A drone's folding arm is locked by hand, with gloves on, by one part that runs along the arm. Measure x outward from the hinge plane.

Two half shells meet to form a 51 × 5 right-hand thread, 1.4 mm deep, from x 11 to 29.5, then a cone from radius 24.25 at x 35 to 23.8 at x 42. Behind that is a spigot of radius 20.7 up to x 67, and then a smooth tube 35 mm in diameter with some 280 mm free. The hinge lugs reach x 9.

Locked, the part must press both shells together without play. Unlocked, its front edge must pass x 42 and stay there while the arm is folded. It may not unwind by vibration. The motor's torque, up to 5 N m, tries to swing the joint about a pin 28 mm beside the axis; thrust bends it with 62 N m. Rain and grit, −20 to 50 °C. 9,000 a year.

At the cone, 38 mm out from the pin, the motor's torque parts the shells with 5 N m / 38 mm = 130 N, and a closed ring holds that all round. The ring is moulded in PA6-GF30 with a plain bore. Thread, relief and ring groove are then turned, so no unscrewing core is needed.

It runs from x 11 to 77. The 5 mm pitch frees it in about four turns, where a 2 mm pitch would need nine. Its inner cone is 0.02 mm smaller in radius than the shells', so the last turn wedges them together.

In the neck a groove 38.4 mm across takes an O-ring of 2 mm cord. On the 35 mm tube the ring is squeezed by 0.3 mm. Its drag resists unwinding and parks the sleeve on the tube.

Outside, the sleeve is about 57 mm across with 24 flutes for gloved fingers. Under the flutes, about 1.7 mm of wall remains at the thread relief, the thinnest place. The neck tapers down toward the tube.

CAD program (CadQuery, mm):

```python
"""Lock sleeve."""

import math
import cadquery as cq

THREAD_D = 51
THREAD_PITCH = 5
THREAD_END = 29.5
THREAD_PLAY = 0.15
TONGUE_L = 42
TONGUE_TIP = 23.8
CONE_START = 35
CONE_R = 24.25
SLEEVE_START = 11
SLEEVE_END = 77
SLEEVE_R = 28.5
SLEEVE_NECK = 23.4
SLEEVE_FLUTES = 24
SLEEVE_LIP = 70.5
SLEEVE_RING_X = 73.75
SLEEVE_RING_SQUEEZE = 0.3
TUBE_D = 35
RING_CORD = 2
RING_GROOVE_W = 2.5


def tan(degrees):
    return math.tan(math.radians(degrees))


def rod(diameter, start, end):
    return cq.Workplane("YZ", origin=(start, 0, 0)).circle(diameter / 2).extrude(end - start)


def helical_groove(root, width, mouth, share, middles, side):
    """Right-hand grooves along X with 30 degree flanks, `width` wide at the radius `root`; each crosses y = side at one of `middles`."""
    lip = width / 2 + abs(mouth - root) * tan(30)
    helix = cq.Wire.makeHelix(THREAD_PITCH, share * THREAD_PITCH, root)
    groove = (
        cq.Workplane("XZ")
        .polyline([(root, width / 2), (mouth, lip), (mouth, -lip), (root, -width / 2)])
        .close()
        .sweep(helix, isFrenet=True)
        .rotate((0, 0, 0), (0, 0, 1), -180 * share)
        .val()
    )
    planes = [cq.Plane((x - share * THREAD_PITCH / 2, 0, 0), (0, side, 0), (1, 0, 0)) for x in middles]
    return cq.Compound.makeCompound([groove.moved(plane.location) for plane in planes])


SLEEVE_ROOT, SLEEVE_GROOVE_W, RELIEF_W = THREAD_D / 2 + THREAD_PLAY, 2.5, 5
SLEEVE_RING_ROOT = TUBE_D / 2 + RING_CORD - SLEEVE_RING_SQUEEZE


def make_lock_sleeve(threaded=True):
    """Its cone wedges the two half shells together. The O-ring's drag keeps it from unwinding in flight, and parks it on the tube when the arm is folded.
    Thread and groove are cut after moulding"""
    mouth, cone, lip = CONE_R + 0.3, CONE_R - 0.02, TUBE_D / 2 + 0.3
    sleeve = (
        cq.Workplane("XY")
        .polyline([
            (SLEEVE_START, mouth + 1.4), (SLEEVE_START + 1.4, mouth), (CONE_START, cone), (TONGUE_L, TONGUE_TIP - 0.02),
            (58, 21.3), (SLEEVE_LIP, 21), (SLEEVE_LIP, lip + 0.5), (SLEEVE_LIP + 0.7, lip + 0.05), (SLEEVE_END, lip),
            (SLEEVE_END, SLEEVE_NECK - 1.6), (SLEEVE_LIP, SLEEVE_NECK), (60, SLEEVE_NECK + 0.7),
            (TONGUE_L, SLEEVE_R - 0.2), (SLEEVE_START, SLEEVE_R + 0.4),
        ])
        .close()
        .revolve(360, (0, 0, 0), (1, 0, 0))
    )
    if threaded:
        sleeve = sleeve.cut(rod(2 * SLEEVE_RING_ROOT, SLEEVE_RING_X - RING_GROOVE_W / 2, SLEEVE_RING_X + RING_GROOVE_W / 2))
        sleeve = sleeve.cut(rod(2 * SLEEVE_ROOT + 0.2, THREAD_END, THREAD_END + RELIEF_W))
        for side, first in ((1, 0), (-1, -1)):
            middles = [SLEEVE_START + n * THREAD_PITCH / 2 for n in range(first, 9, 2)]
            sleeve = sleeve.cut(helical_groove(SLEEVE_ROOT, SLEEVE_GROOVE_W, CONE_R - 0.1, 0.5, middles, side))
    flute = cq.Solid.makeCone(1.2, 2, 45, cq.Vector(SLEEVE_START + 4, SLEEVE_R + 0.8, 0), cq.Vector(1, -0.015, 0))
    flutes = [flute.rotate(cq.Vector(0, 0, 0), cq.Vector(1, 0, 0), 360 * k / SLEEVE_FLUTES) for k in range(SLEEVE_FLUTES)]
    return sleeve.cut(cq.Compound.makeCompound(flutes))


result = make_lock_sleeve()
```
